- Job: hold two parallel floor beams of a pallet store apart, and anchor the outriggers that stop it tipping
- Two per machine, 60 machines a year
- Datum: midway between the floor beams, at their underside
- The beams' inner faces stand at ±770 mm; the beams are 100 mm high and 80 mm wide
- Outriggers, 80 mm wide, lie against the underside at ±480 mm, so it must be level with the beams' underside
- Worst load: each outrigger pushes the front tie up with 2.1 kN, or pulls the rear one down with 1.5 kN
- Indoors, dusty, no washing down

This is a beam with two equal loads, each 290 mm from an end. Taken as simply supported, it sees 2.1 kN x 0.29 m = 0.61 kNm.

I use mild steel box section, 80 x 100 x 3 mm, standing on its narrow side. At about 31 cm³ the stress is 20 MPa. The 100 mm height matches the floor beams, so the underside comes level for the outriggers and the top leaves no step. The 80 mm width gives each outrigger a square seat of 80 x 80 mm.

Length is the full 1,540 mm between the beams. Both ends are plain saw cuts. Their side walls butt against the floor beams' flat faces; the top and bottom walls meet the beams' rounded corners, of 4.5 mm radius, and the weld fills the groove that this leaves. The tube needs no holes: everything that meets it is welded.

The part in build123d (millimetres):

```python
"""Magazine tie. Drawn along Z from one end, with the section's middle on the axis and +Y up; the brief's datum lies at (0, -50, 770)."""

import math
from collections import namedtuple
from build123d import *

ON_FACE = (Align.CENTER, Align.CENTER, Align.MIN)
Section = namedtuple("Section", "type w h wall", defaults=(0, 0))  # round: w is the diameter
PITCH = {5: 0.8, 6: 1, 8: 1.25, 10: 1.5, 12: 1.75, 14: 2, 16: 2, 18: 1, 20: 2.5, 24: 3}
MAG_HALF = 850
MAG_BASE = Section("box", 80, 100, 3)


def add_holes(rows):
    """Drills the rows in the piece that is being built."""
    for row in rows:
        d, depth = row["d"], row["depth"]
        with Locations(*[Plane(p, z_dir=row["along"]) for p in row["points"]]):
            Cylinder(d / 2, depth, align=ON_FACE, mode=Mode.SUBTRACT)
            if "sink" in row:
                Cone(row["sink"] / 2, d / 2, (row["sink"] - d) / 2, align=ON_FACE, mode=Mode.SUBTRACT)
            if row.get("blind"):
                pitch = PITCH[d] if row.get("tap") else 0
                core = (d - pitch) / 2
                Cylinder(core, depth + 2 * pitch, align=ON_FACE, mode=Mode.SUBTRACT)
                with Locations((0, 0, depth + 2 * pitch)):
                    Cone(core, 0, core / math.tan(math.radians(59)), align=ON_FACE, mode=Mode.SUBTRACT)


def sawn(section, length, *holes):
    """A length of stock along Z. A channel's back and an angle's corner lie on the axis."""
    kind, w, h, wall = section
    with BuildPart() as bar:
        with BuildSketch():
            if kind in ("round", "tube"):
                Circle(w / 2)
                if wall:
                    Circle(w / 2 - wall, mode=Mode.SUBTRACT)
            elif kind == "rect":
                Rectangle(w, h)
            elif kind == "box":
                RectangleRounded(w, h, 1.5 * wall)
                RectangleRounded(w - 2 * wall, h - 2 * wall, 0.5 * wall, mode=Mode.SUBTRACT)
            else:
                align = (Align.CENTER if kind == "channel" else Align.MIN, Align.MIN)
                Rectangle(w, h, align=align)
                with Locations((0 if kind == "channel" else wall, wall)):
                    Rectangle(w - 2 * wall if kind == "channel" else w, h, align=align, mode=Mode.SUBTRACT)
        extrude(amount=length)
        add_holes(holes)
    bar.part.stock, bar.part.holes = section, holes
    return bar.part


result = sawn(MAG_BASE, 2 * (MAG_HALF - MAG_BASE.w))
```
